The robot arm's foot needs a firm seat on a deck that is only 6 mm thick. Design the part that lies between them. Zero is the arm's vertical axis, x to the rear.

The foot is 149 mm across, with four M8 screws on a 132 mm circle at 45°, entering 11 mm deep, and two 8 mm dowels at y ±64. Below, the deck is aluminium, 460 wide, and ends at x 83. Four posts carry it at x −55 and 53, y ±212, each with an M6 thread in its top. The arm's 28 mm plug passes down through the middle. An M5 earth screw comes up from below at (25, −120).

The arm weighs 20 kg, carries 5, reaches 0.92 m and tilts its foot with up to 157 N m in any direction. It needs to hold a probe steady. Two robots a year.

Stiffness decides here, not strength. When the arm leans sideways, the plate spans 424 mm between the posts. At 12 mm thick and 166 mm long, its tilt is 157 N m × 424/(12 × 69,000 × 23,900), or about 0.19°, which is 3 mm at the arm's full reach. When the arm leans over the rear, the plate twists instead, by about twice as much. At 6 mm it would tilt eight times as much. The stress beside the central hole is only 28 MPa.

I cut it from 6061-T6 plate by laser, as wide as the deck, with 8 mm corners. The 12 mm also gives the foot's M8 screws their full 11 mm of thread.

The foot's threads and the two reamed dowel holes are made in one jig, since together they set where the arm stands. Over the posts, the M6 holes are countersunk, so the top stays flat. A 50 mm hole passes the plug. The plate is anodised, with the earth screw's thread kept bare.

The part in CadQuery (millimetres):

```python
"""Arm plate. Here x counts from the middle of the robot's chassis, so the arm's axis, the brief's zero, stands at x = 215."""

import math
import cadquery as cq

DECK_REAR = 298
DECK_W = 460
DECK_CORNER = 8
POST_Y = 212
POST_XS = (-590, 160, 268)
ARM_X, ARM_PLATE_FRONT, ARM_PLATE_T, ARM_WAY_D = 215, 132, 12, 50
DECK_EARTH = (240, -120)
FOOT_PCD = 132
DOWEL_PCD = 128
CLEAR = {2: 2.4, 3: 3.4, 4: 4.5, 5: 5.5, 6: 6.6, 8: 9}
SUNK = 0.1  # how far a countersunk head lies below the face


def polar(r, angle):
    return (r * math.cos(math.radians(angle)), r * math.sin(math.radians(angle)))


def spaced(n, first=None):
    """n even angles, straddling the x axis unless the first is given."""
    return [(180 / n if first is None else first) + 360 * k / n for k in range(n)]


POSTS_AT = [(x, y) for x in POST_XS for y in (-POST_Y, POST_Y)]
FOOT_BOLTS = [polar(FOOT_PCD / 2, a) for a in spaced(4)]
FOOT_DOWELS = [polar(DOWEL_PCD / 2, a) for a in (90, 270)]

plate = (
    cq.Workplane("XY")
    .center((ARM_PLATE_FRONT + DECK_REAR) / 2, 0)
    .rect(DECK_REAR - ARM_PLATE_FRONT, DECK_W)
    .extrude(ARM_PLATE_T)
    .edges("|Z")
    .fillet(DECK_CORNER)
)

result = (
    plate.faces(">Z")
    .workplane(origin=(0, 0, 0))
    .tag("top")
    .pushPoints([(ARM_X, 0)])
    .hole(ARM_WAY_D)
    .workplaneFromTagged("top")
    .pushPoints([at for at in POSTS_AT if at[0] > 0])
    .cskHole(CLEAR[6], 2.24 * 6 + 2 * SUNK, 90)
    .workplaneFromTagged("top")
    .pushPoints([(ARM_X + x, y) for x, y in FOOT_BOLTS])
    .hole(8)
    .workplaneFromTagged("top")
    .pushPoints([(ARM_X + x, y) for x, y in FOOT_DOWELS])
    .hole(7.98)
    .workplaneFromTagged("top")
    .pushPoints([DECK_EARTH])
    .hole(5)
)
```
